This cover closes the nose of a pool-cleaning robot and is in full view. Positions are in mm from a point on the floor in the robot's middle plane: x right, y forward, z up.

- Continue the shell's surface: on the middle line y = 197 at z = 105, 190 at z = 147 and 178 at z = 188.
- Meet the shell's edge with an even gap. Its corners (x, z) are (±166, 144), (±140, 172), (±85, 192) and (0, 195), the second and third rounded to radii of 110 and 200.
- Leave an opening for a hand recess: from z = 146 upward, with lower corners of 16 radius, and about 153 wide above z = 166.
- Lower down, be held fore and aft by the chassis front wall, 3.5 thick, its outer face at y = 177.6 and its top at z = 136.
- Take two 3.9 × 16 screws from behind at (±106, 168), through shell tabs whose front is at y = 146. The tabs have slots for the screws, which open downward.
- Carry the recess by two 2.9 × 9.5 screws at (±88, 165), seat at y = 165.
- Clear the tracks: outside x = ±160, below z = 134.
- Clear the side plates, which begin at x = ±143.5 and reach 58 round the front axle at y = 157, z = 67, and the brush below, whose top is at z = 61.
- Sun, chlorinated water, knocks in handling.
- 60,000 a year.

Sun and a visible face lead to ASA, injection moulded and drawn forward. The wall is 2.5 mm, save in a groove round each screw boss, and the edge stays 0.5 mm off the shell.

Screws alone would hold only the top. Lower down, two upright ribs at x = ±68 therefore straddle the chassis wall. Their slot is 4.9 mm wide for the 3.5 mm wall and stops 0.5 mm above its top, so the cover hangs by the grip of its screws, and the slot keeps it from moving forward or back. Should a knock slide the screws down in the shell's open tabs, the ribs land on the wall after 0.5 mm. The rear leg reaches 7 mm down behind the wall. A slide in the mould forms these slots, since they open downward, across the draw.

The upper screws enter 8.5 mm bosses that run back from the skin to y = 146. Two smaller bosses, 6.5 mm across, end at y = 165 for the hand recess. All four pilots stop short of the visible face.

Whatever joins the 2.5 mm skin too thickly shows on that face as a sink mark; 60% of the skin, or 1.5 mm, is the usual limit. The ribs are therefore 1.3 to 1.5 mm thick where they join it; at 2.2 mm they would be 0.7 mm over. They taper to 1.0 mm at the rear, where each leg still takes a forward pull of 60 N at some 35 MPa; ASA yields at about 45.

The bosses can't be so thin, since they must hold their screws: their walls are 2.2 to 3.1 mm at the foot, 0.7 to 1.6 mm over the limit. So a groove 0.8 mm deep and about 1.5 mm wide runs round each foot in the back of the skin, which leaves 1.7 mm there, and all four pilots go on to 2.7 mm under the face. This makes the bosses' marks faint, but doesn't rule them out. The face therefore gets a fine spark-eroded grain, VDI 3400 no. 27, which hides faint marks. The shell's designer is asked for the same grain, so that the two surfaces match.

The part in build123d (millimetres):

```python
"""Fascia."""

import functools
import math
from build123d import *

PILOT = 3.1
BOSS = 8.5
SMALL_PILOT = 2.3
SMALL_BOSS = 6.5
COVER_WALL = 2.5
GAP = 0.5
SKIN = [
    [(0, -164, 151), (0, -157, 170), (0, -149, 187), (0, -142, 203), (0, -135, 218), (0, -130, 229)],
    [(65, -159, 150), (63, -152, 168), (60, -144, 186), (58, -136, 202), (55, -129, 218), (53, -124, 229)],
    [(115, -149, 148), (111, -142, 165), (107, -134, 183), (103, -126, 200), (98, -117, 217), (94, -111, 229)],
    [(151, -128, 143), (146, -122, 160), (139, -115, 179), (132, -107, 197), (124, -99, 215), (118, -93, 229)],
    [(171, -87, 133), (165, -84, 150), (157, -79, 172), (147, -74, 193), (137, -68, 212), (127, -62, 229)],
    [(178, -27, 118), (175, -25, 135), (167, -23, 160), (157, -19, 184), (144, -15, 206), (126, -11, 229)],
    [(181, 39, 103), (179, 40, 125), (173, 41, 152), (163, 43, 177), (149, 45, 200), (122, 42, 229)],
    [(178, 100, 88), (177, 100, 116), (172, 100, 144), (163, 100, 171), (147, 99, 196), (108, 85, 229)],
    [(162, 159, 74), (163, 155, 108), (160, 149, 143), (150, 141, 175), (130, 127, 200), (88, 101, 229)],
    [(127, 186, 67), (127, 182, 106), (125, 175, 144), (118, 163, 180), (101, 142, 207), (66, 111, 229)],
    [(66, 197, 65), (66, 194, 105), (65, 187, 146), (62, 175, 186), (53, 151, 215), (34, 116, 229)],
    [(0, 199, 64), (0, 197, 105), (0, 190, 147), (0, 178, 188), (0, 154, 218), (0, 117, 229)],
]
SKIN_ENDS = (112, -0.24), (229, 0)
FASCIA = [(0, 76), (100, 78, 200), (133, 84, 10), (141, 128, 14), (166, 144), (140, 172, 110), (85, 192, 200), (0, 195)]  # front view
RECESS = [(0, 146), (48, 148, 150), (76, 153, 16), (77, 215), (0, 215)]  # front view of the hand recess
RECESS_SCREWS, RECESS_SEAT = [(s * 88, 165) for s in (-1, 1)], 165
FASCIA_SCREWS, FASCIA_SEAT = [(s * 106, 168) for s in (-1, 1)], 146
HOOK_X, TUB_LIP = 68, 136  # where the fascia straddles the tub's front wall
TUB_FRONT = 175.5
TUB_Z = 14
TUB_WALL = 3.5
DRAFT = 1


def tan(degrees):
    return math.tan(math.radians(degrees))


def height(plane, y):
    return plane[0] + plane[1] * y


def spot(axis, u, v, w):
    """The point (u, v) of a sketch that lies square to an axis, at w along it."""
    return Vector({"x": (w, u, v), "y": (u, w, v), "z": (u, v, w)}[axis])


def both(half):
    """A whole outline from its right half. A corner on the middle line stays only if the outline turns there."""
    middle = [k for k, other in ((0, 1), (-1, -2)) if half[k][1] != half[other][1]]
    right = [half[0] + (300,)] * (0 in middle) + half[1:-1] + [half[-1] + (300,)] * (-1 in middle)
    return right + [(-p[0], *p[1:]) for p in half[-2:0:-1]]


def rect(u0, u1, v0, v1, radius=0):
    return [(u0, v0, radius), (u1, v0, radius), (u1, v1, radius), (u0, v1, radius)]


def outline(axis, corners, at, inset=0.0):
    """A closed sketch of lines and corner radii, drawn in by inset."""
    points = [Vector(c[0], c[1]) for c in corners]
    turn = math.copysign(1, sum(a.cross(b).Z for a, b in zip(points, points[1:] + points[:1])))
    bends = []
    for k, corner in enumerate(corners):
        come, go = (points[k] - points[k - 1]).normalized(), (points[(k + 1) % len(points)] - points[k]).normalized()
        normals = Vector(-come.Y - go.Y, come.X + go.X) * turn
        tip, convex = points[k] + normals * (inset / (1 + come.dot(go))), math.copysign(1, come.cross(go).Z * turn)
        radius = max(corner[2] - convex * inset, 0.3) if len(corner) > 2 and corner[2] else 0
        half = math.acos(min(come.dot(go), 1)) / 2
        crest = tip + normals.normalized() * (convex * radius * (1 / math.cos(half) - 1))
        bends.append([spot(axis, p.X, p.Y, at) for p in (tip - come * (radius * math.tan(half)), crest, tip + go * (radius * math.tan(half)))])
    edges = []
    for k, (bend, following) in enumerate(zip(bends, bends[1:] + bends[:1])):
        assert (following[0] - bend[2]).dot(spot(axis, *tuple(points[(k + 1) % len(points)] - points[k])[:2], 0)) > 0, f"radii overlap after {corners[k]}"
        if (bend[0] - bend[2]).length > 1e-6:
            edges.append(Edge.make_three_point_arc(*bend))
        edges.append(Edge.make_line(bend[2], following[0]))
    return Wire(edges)


def prism(axis, corners, start, end, draft=0.0, inset=0.0):
    """An outline extruded along an axis from start to end; it narrows on the way by the draft."""
    first = outline(axis, corners, start, inset)
    if not draft:
        return Solid.extrude(Face(first), spot(axis, 0, 0, end - start))
    return Solid.make_loft([first, outline(axis, corners, end, inset + abs(end - start) * tan(draft))], ruled=True)


def rod(axis, at, d, start, end, draft=0.0):
    """A round boss or hole, d across at start."""
    base, length = Plane(spot(axis, *at, start), z_dir=spot(axis, 0, 0, end - start)), abs(end - start)
    return Solid.make_cone(d / 2, d / 2 - length * tan(draft), length, base) if draft else Solid.make_cylinder(d / 2, length, base)


def pilot(axis, at, d, mouth, floor):
    """The cored hole for a screw that forms its own thread."""
    return rod(axis, at, d + 0.1, mouth, floor, 0.6)


def one(shapes):
    """The result of a cut or a join as one shape."""
    solids = [s for shape in (shapes if isinstance(shapes, list) else [shapes]) for s in shape.solids()]
    return solids[0] if len(solids) == 1 else Compound(solids)


def inside(shape, *others):
    for other in others:
        shape = one(shape.intersect(other))
    return shape


def cut(*shapes):
    add(list(shapes), mode=Mode.SUBTRACT)


def lofted(rows, ruled=False):
    """A symmetric solid through rings; rows holds the right half's points, rib by rib."""
    rings = []
    for points in zip(*rows):
        ways = [Vector((points[1] - points[0]).length, 0, 0), Vector(-(points[-1] - points[-2]).length, 0, 0)]
        halves = [[Vector(side * p.X, p.Y, p.Z) for p in points] for side in (1, -1)]
        rings.append(Wire([Edge.make_spline(half, [w * side for w in ways], parameters=list(range(len(half))), scale=False) for half, side in zip(halves, (1, -1))]))
    return Solid.make_loft(rings, ruled)


def sculpted(table, ends, insets):
    """The skin through a table of ribs, drawn in by an inset for each rib. Its first and last ring lie in the planes of ends."""
    net = [[Vector(x, y, height(ends[k > 0], y) if k in (0, len(row) - 1) else z) for k, (x, y, z) in enumerate(row)] for row in table]
    flipped = lambda row: [Vector(-p.X, p.Y, p.Z) for p in row]
    rows = []
    for before, row, after, inset in zip([flipped(net[1])] + net, net, net[1:] + [flipped(net[-2])], insets):
        rows.append([])
        for k, p in enumerate(row):
            up = sum(((b - a).normalized() for a, b in zip(row[max(k - 1, 0):k + 1], row[max(k - 1, 0) + 1:k + 2])), Vector())
            normal = up.cross((after[k] - p).normalized() + (p - before[k]).normalized()).normalized()
            if k in (0, len(row) - 1):
                level = Vector(0, -ends[k > 0][1], 1).normalized()
                normal = normal - level * normal.dot(level)
                normal = normal / normal.dot(normal)
            rows[-1].append(p + normal * inset)
    return lofted(rows)


@functools.cache
def skin(inset=0.0):
    return sculpted(SKIN, SKIN_ENDS, [inset] * len(SKIN))


def fascia_place(inset=0.0):
    return prism("y", both(FASCIA), 100, 260, 0.6, inset - 0.8)


def hook_slot():
    """The two faces of the slot over the tub's front wall."""
    outer = tub_wall(TUB_FRONT, TUB_LIP)
    return outer - TUB_WALL - 0.8, outer + 0.6


def tub_wall(size, z):
    """Where a drafted wall of the tub stands at height z."""
    return size + math.copysign((z - TUB_Z) * tan(DRAFT), size)


(rear, front), z = hook_slot(), TUB_LIP + 0.5
hook = [(rear - 7, z + 10), (200, z + 10), (200, 92), (front, 100), (front, z), (rear, z), (rear, z - 5), (rear - 1.5, z - 7.5), (rear - 7, z - 7.5)]
with BuildPart() as fascia:
    add(inside(skin(), fascia_place(GAP / 2)))
    cut(skin(COVER_WALL))
    cut(prism("y", both(RECESS), 100, 260))
    # ribs over the tub's front wall, at most 1.5 thick at the skin, against sink marks
    add([inside(prism("x", hook, x - 2, x + 2), prism("y", rect(x - 0.78, x + 0.78, 80, 160), 196, 160, 0.55), skin(1)) for x in (-HOOK_X, HOOK_X)])
    # bosses for the shell and the hand recess, each in a groove 0.8 deep that lessens its sink mark
    cut(*[inside(rod("y", at, d + 3.6, 160, 200, 0.5), skin(COVER_WALL - 0.8)) for d, places in ((BOSS, FASCIA_SCREWS), (SMALL_BOSS, RECESS_SCREWS)) for at in places])
    add([inside(rod("y", at, BOSS, FASCIA_SEAT + 0.04, 200, -0.5), skin(1)) for at in FASCIA_SCREWS])
    add([inside(rod("y", at, SMALL_BOSS, RECESS_SEAT, 200, -0.5), skin(1)) for at in RECESS_SCREWS])
    cut(*[inside(pilot("y", at, PILOT, FASCIA_SEAT - 1, 180), skin(COVER_WALL + 0.2)) for at in FASCIA_SCREWS])
    cut(*[inside(pilot("y", at, SMALL_PILOT, RECESS_SEAT - 1, 180), skin(COVER_WALL + 0.2)) for at in RECESS_SCREWS])

result = fascia.part
```
